An installer or fireman turns this knob to cut the solar strings off an outdoor inverter. It sits under the housing. Heights run outward from the housing wall, along the shaft.

- The switch turns 90° between two stops and needs 1.2 N m.
- Its threaded neck reaches 9. A nut on it, 24 across flats, reaches 8; cover both.
- The shaft is 8 round, with four flats 6 apart from 9 to 19. Its end has an M3 thread 8 deep.
- Marks for off and on on the wall begin 22 from the axis, a quarter turn apart. They must stay visible, and the knob must show which one it points to.
- It must turn with a gloved hand, and must not pull off.
- Sun, rain and frost.
- 20,000 a year.

A gloved hand wants a bar to pinch. Mine is 38 long, 12 wide and 12 high, so 1.2 N m takes 1.2 / 0.038 = 32 N at each end. It stands on a round skirt 42 in diameter, which ends 1 mm inside the marks. An arrow sunk 0.4 into the bar's top points to them.

The skirt is hollow, 38 wide inside with its ceiling at 10, so it clears the nut by 2 and the neck by 1. It starts 1 mm off the wall and does not rub.

The shaft's socket runs from 10 to 19 and tapers from 0.25 to 0.05 play, so it starts easily and ends snug. Four flats 5.3 wide and 9 deep, each loaded over half its width, see about 14 MPa, which glass-filled PA6 bears. An M3 screw, sunk into the bar, clamps a 2 mm web to the shaft's end.

The square socket goes on four ways, and one of the wrong ones points to off while the strings are live. So each knob, once screwed on, must be turned to both stops: only the right way meets both marks.

The bar is cored from below to 2 mm walls. Round the socket they are 3, and nearly 4 at its corners, so a faint sink may show there on the bar's sides, which does no harm. Skirt, bar and pockets have 2° draft, and the tool needs no slides.

The knob hangs with its skirt open upward, and rain comes in through the 1 mm gap. Without a drain, skirt and bar would fill with about 8 ml, and ice would lock the knob to the nut. So the bar's top has a 3 mm hole into each pocket, 8.75 from the axis and 1 mm clear of the arrow. A drop that hangs in such a hole can hold back about 10 mm of water. That reaches up to height 14, so it stays in the pockets, 5 clear of the neck. A 2 mm hole could hold back 15 mm, up to the neck. A film can still cling in the 1 mm between neck and ceiling, and freeze there. So a wetted and frozen sample must be turned by hand before the knob is released. Both holes lie along the draw, so they need no slides either.

The part in build123d (millimetres):

```python
"""Switch knob. A skirt over the neck's nut and a hollow bar, whose arrow shows the position."""

from math import radians, tan
from build123d import *

PLASTIC_WALL = 2
PLASTIC_R = 0.6
CLEARANCE = {3: 3.4, 4: 4.5, 5: 5.5, 6: 6.6}
SHAFT_D, SHAFT_SQUARE, SHAFT_TOP = 8, 6, 19
KNOB_D, KNOB_FOOT, KNOB_DECK, KNOB_TOP, KNOB_BAR_W = 42, 1, 12, 24, 12
CUT = Mode.SUBTRACT


def rounded(w, h, r, grow=0):
    """A rounded rectangle, slot or circle, grown all round."""
    w, h, r = w + 2 * grow, h + 2 * grow, max(r + grow, 0.2)
    with BuildSketch() as sketch:
        if 2 * r < min(w, h) - 0.01:
            RectangleRounded(w, h, r)
        elif w == h:
            Circle(w / 2)
        else:
            SlotOverall(max(w, h), min(w, h), rotation=90 * (h > w))
    return sketch.sketch


def tapered(sketch, z0, z1, slope=0):
    """A sketch extruded from z0 to z1, narrowing by the slope on its way."""
    with BuildPart() as block:
        extrude(Pos(0, 0, z0) * sketch, amount=abs(z1 - z0), dir=(0, 0, z1 - z0))
        if slope:
            draft(block.faces().filter_by(Plane.XY, reverse=True), Plane((0, 0, z0), z_dir=(0, 0, z1 - z0)), slope)
    return block.part


def drafted(w, h, r, z0, z1, slope=0, grow=0):
    """A rounded block from z0 to z1."""
    return tapered(rounded(w, h, r, grow), z0, z1, slope)


def turned(*profile):
    """A body of revolution about Z through the corners (radius, z); a third size rounds a corner."""
    with BuildPart() as body:
        with BuildSketch(Plane.XZ) as section:
            Polygon(*[corner[:2] for corner in profile], align=None)
            for radius, z, r in (corner for corner in profile if corner[2:]):
                fillet(section.vertices().sort_by_distance((radius, z))[0], r)
        revolve(axis=Axis.Z)
    return body.part


def blunt(body, z, r):
    """The body with its edges at the height z rounded."""
    return body.fillet(r, body.edges().filter_by_position(Axis.Z, z - 0.01, z + 0.01))


def post(d, z0, z1, slope=0):
    """A round pin or bore from z0 to z1."""
    return turned((0, z0), (d / 2, z0), (d / 2 - abs(z1 - z0) * tan(radians(slope)), z1), (0, z1))


def shaft_section(z, play=0):
    with BuildSketch(Plane.XY.offset(z)) as square:
        Circle((SHAFT_D + play) / 2)
        Rectangle(SHAFT_SQUARE + play, SHAFT_SQUARE + play, mode=Mode.INTERSECT)
    return square.sketch


w, ceiling = PLASTIC_WALL, KNOB_DECK - PLASTIC_WALL
with BuildPart() as knob:
    add(blunt(post(KNOB_D, KNOB_FOOT, KNOB_DECK, 2), KNOB_DECK, PLASTIC_R))
    add(blunt(drafted(KNOB_D - 4, KNOB_BAR_W, 4, KNOB_DECK, KNOB_TOP, 2), KNOB_TOP, 1.5))
    fillet(knob.faces().filter_by(Plane.XY).sort_by(Axis.Z)[1].inner_wires()[0].edges(), PLASTIC_R)
    add(blunt(post(KNOB_D - 2 * w, KNOB_FOOT, ceiling, 2), ceiling, PLASTIC_R), mode=CUT)
    with GridLocations(23, 0, 2, 1):
        add(blunt(drafted(11, KNOB_BAR_W - 2 * w, 2, ceiling, KNOB_TOP - w, 2), KNOB_TOP - w, PLASTIC_R), mode=CUT)
    # A drain for each pocket, as the knob hangs with its skirt open upward
    with GridLocations(17.5, 0, 2, 1):
        add(post(3, KNOB_TOP - w - 1, KNOB_TOP + 1), mode=CUT)
    loft([shaft_section(ceiling, 0.25), shaft_section(SHAFT_TOP, 0.05)], ruled=True, mode=CUT)
    with Locations((0, 0, KNOB_TOP)):
        CounterBoreHole(CLEARANCE[3] / 2, 3.3, KNOB_TOP - SHAFT_TOP - w)
    with BuildSketch(Plane.XY.offset(KNOB_TOP)):
        with Locations((13, 0)):
            RegularPolygon(3.5, 3)
    extrude(amount=-0.4, mode=CUT)

result = knob.part
```
